This rotating part carries a ball spline nut inside and a belt drive outside; measured back from its front face, it holds two 50 mm bore bearings from 16 to 48 mm, a spacer and a stop dog to 82 mm, a 32 mm wide pulley to 114 mm and a 3 mm guide ring, the last four on 48 mm bores, with a 14 x 9 x 45 mm key centred at 88.5 mm and an M45 x 1.5 nut, 12.5 mm wide, behind them. The spline nut is 40 mm thick and 62 mm long, with four M5 screws on a 51 mm circle; an 86 mm seal cap has six M4 screws on 75 mm, a 35 x 7 mm seal closes the rear round a 25 mm shaft, and a slide comes within 152 mm of the front face. Seen from the front and counted anticlockwise from the key, one M5 screw stands at 85 degrees, which sets the stop dog to the arm, and one M4 screw at 44 degrees. It swings through 120 degrees with 80 N m, under a belt load of 2.4 kN; 150 a year.

Everything here shares one axis, so the part is turned from C45, with all outside seats and the thread in one chucking and the bearing journal ground afterwards.

An 86 x 8 mm flange takes both screw circles. Behind it a 58 mm shoulder stops the bearings. The 48 mm seat ends at 116 mm, 1 mm inside the guide ring, so the nut clamps the stack and not the seat's end.

The bore is 40 mm only as far as 63 mm, then 28 mm. The keyway is 5.5 mm deep and begins at 66 mm. Over the wide bore the wall is just 4 mm and the keyway would break through; here 4.5 mm stay under it.

The weakest plain section is 48 over 40 mm, just behind the bearings. The belt, 50 mm away, bends it with 120 N m, which gives about 21 MPa.

The part ends at 133 mm, with the rear seal's seat inside the thread.

CAD program (FreeCAD, mm):

```python
"""Sleeve. Its front face lies on z = 0 and it runs back along -Z; places named _X count from a point 18 mm in front of that face."""

import math
import FreeCAD as App
import Part
from FreeCAD import Vector

SWING_RANGE = (-20, 100)
MAIN_BEARING = (50, 80, 16)
HOUSING_X = -34
SLEEVE_X, RING_D, SLEEVE_FLANGE, SLEEVE_L = -18, 86, 8, 133
ABUTMENT_D, PULLEY_BORE, SLEEVE_THREAD, SLEEVE_THROAT = 58, 48, (45, 1.5), 28
SLEEVE_KEY, SLEEVE_KEY_X, SLEEVE_KEYWAY = (14, 9, 45), -106.5, (5.5, 3.8)  # DIN 6885 for a 48 seat; depth in the sleeve and in the hubs
SPLINE_NUT_D = 40
SPLINE_NUT_L = 62
SPLINE_PCD = 51
REAR_SEAL = (35, 7)
SEAL_CAP_PCD = 75
SPANNER_HOLE_ANGLE = 34
PULLEY_X = -100
PULLEY_W = 32
GUIDE_RING = (98, 3.04)  # the belt runs between this ring behind the large pulley and the small pulley's one flange in front
DOG_ANGLE = -sum(SWING_RANGE) / 2
LEAD_IN = 0.5
PITCH = {5: 0.8}
UP = Vector(0, 0, 1)
FORE = Vector(1, 0, 0)


def turned(outline):
    """A solid of revolution about Z from (radius, z) corners."""
    points = [Vector(r, 0, z) for r, z in outline]
    return Part.Face(Part.makePolygon(points + points[:1])).revolve(Vector(0, 0, 0), UP, 360)


def tapped(size, depth):
    """The cutter for a blind tapped hole that opens upwards at the origin, with its pilot drill's cone."""
    r = round(size - PITCH[size], 1) / 2
    drilled = depth + 2 * PITCH[size]
    return turned([(0, 1), (size / 2, 1), (size / 2, -depth), (r, -depth), (r, -drilled),
                   (0, -drilled - r / math.tan(math.radians(59)))])


def broken(outline):
    """(radius, z, chamfer) corners with their chamfers drawn out."""
    points = []
    for before, corner, after in zip(outline[-1:] + outline, outline, outline[1:] + outline[:1]):
        r, z = corner[:2]
        if len(corner) == 2:
            points.append((r, z))
            continue
        for other in (before, after):
            dr, dz = other[0] - r, other[1] - z
            step = corner[2] / math.hypot(dr, dz)
            points.append((r + dr * step, z + dz * step))
    return points


def polar(r, angle):
    return r * math.cos(math.radians(angle)), r * math.sin(math.radians(angle))


def ring_of(pcd, count, start=0):
    return [polar(pcd / 2, start + 360 * k / count) for k in range(count)]


JOURNAL_Z = HOUSING_X - SLEEVE_X
JOURNAL_END = JOURNAL_Z - 2 * MAIN_BEARING[2] + 1
SLEEVE_NUT_X = PULLEY_X - PULLEY_W - GUIDE_RING[1]
SEAT_END = round(SLEEVE_NUT_X) - SLEEVE_X + 1
THREAD_RELIEF = (3, 1.1)  # width, depth
RELIEF_R = SLEEVE_THREAD[0] / 2 - THREAD_RELIEF[1]
SLEEVE_OUTLINE = broken([
    (RING_D / 2, 0, LEAD_IN), (RING_D / 2, -SLEEVE_FLANGE, LEAD_IN), (ABUTMENT_D / 2, -SLEEVE_FLANGE), (ABUTMENT_D / 2, JOURNAL_Z, 0.3),
    (MAIN_BEARING[0] / 2, JOURNAL_Z), (MAIN_BEARING[0] / 2, JOURNAL_END, LEAD_IN), (PULLEY_BORE / 2 - 0.01, JOURNAL_END),
    (PULLEY_BORE / 2 - 0.01, SEAT_END, LEAD_IN), (RELIEF_R, SEAT_END), (RELIEF_R, SEAT_END - THREAD_RELIEF[0]),
    (SLEEVE_THREAD[0] / 2, SEAT_END - THREAD_RELIEF[0]), (SLEEVE_THREAD[0] / 2, -SLEEVE_L, 1),
    (REAR_SEAL[0] / 2, -SLEEVE_L, LEAD_IN), (REAR_SEAL[0] / 2, REAR_SEAL[1] + 0.5 - SLEEVE_L), (SLEEVE_THROAT / 2, REAR_SEAL[1] + 0.5 - SLEEVE_L),
    (SLEEVE_THROAT / 2, -SPLINE_NUT_L - 1), (SPLINE_NUT_D / 2, -SPLINE_NUT_L - 1), (SPLINE_NUT_D / 2, 0, LEAD_IN)])

sleeve = turned(SLEEVE_OUTLINE)

# keyway
x = PULLEY_BORE / 2 - SLEEVE_KEYWAY[0]
z = SLEEVE_KEY_X - SLEEVE_X
r = SLEEVE_KEY[0] / 2
top, bottom = z + SLEEVE_KEY[2] / 2, z - SLEEVE_KEY[2] / 2
slot = Part.Wire([
    Part.LineSegment(Vector(x, r, bottom + r), Vector(x, r, top - r)).toShape(),
    Part.Arc(Vector(x, r, top - r), Vector(x, 0, top), Vector(x, -r, top - r)).toShape(),
    Part.LineSegment(Vector(x, -r, top - r), Vector(x, -r, bottom + r)).toShape(),
    Part.Arc(Vector(x, -r, bottom + r), Vector(x, 0, bottom), Vector(x, r, bottom + r)).toShape()])
sleeve = sleeve.cut(Part.Face(slot).extrude(FORE * SLEEVE_KEY[1]))

# M5 for the spline nut, M4 through the flange for the seal cap
for x, y in ring_of(SPLINE_PCD, 4, 45 - DOG_ANGLE):
    sleeve = sleeve.cut(tapped(5, 10).translated(Vector(x, y, 0)))
for x, y in ring_of(SEAL_CAP_PCD, 6, SPANNER_HOLE_ANGLE - 30 - DOG_ANGLE):
    sleeve = sleeve.cut(Part.makeCylinder(4 / 2, SLEEVE_FLANGE + 2, Vector(x, y, -SLEEVE_FLANGE - 1)))

result = sleeve
Part.show(result)
```
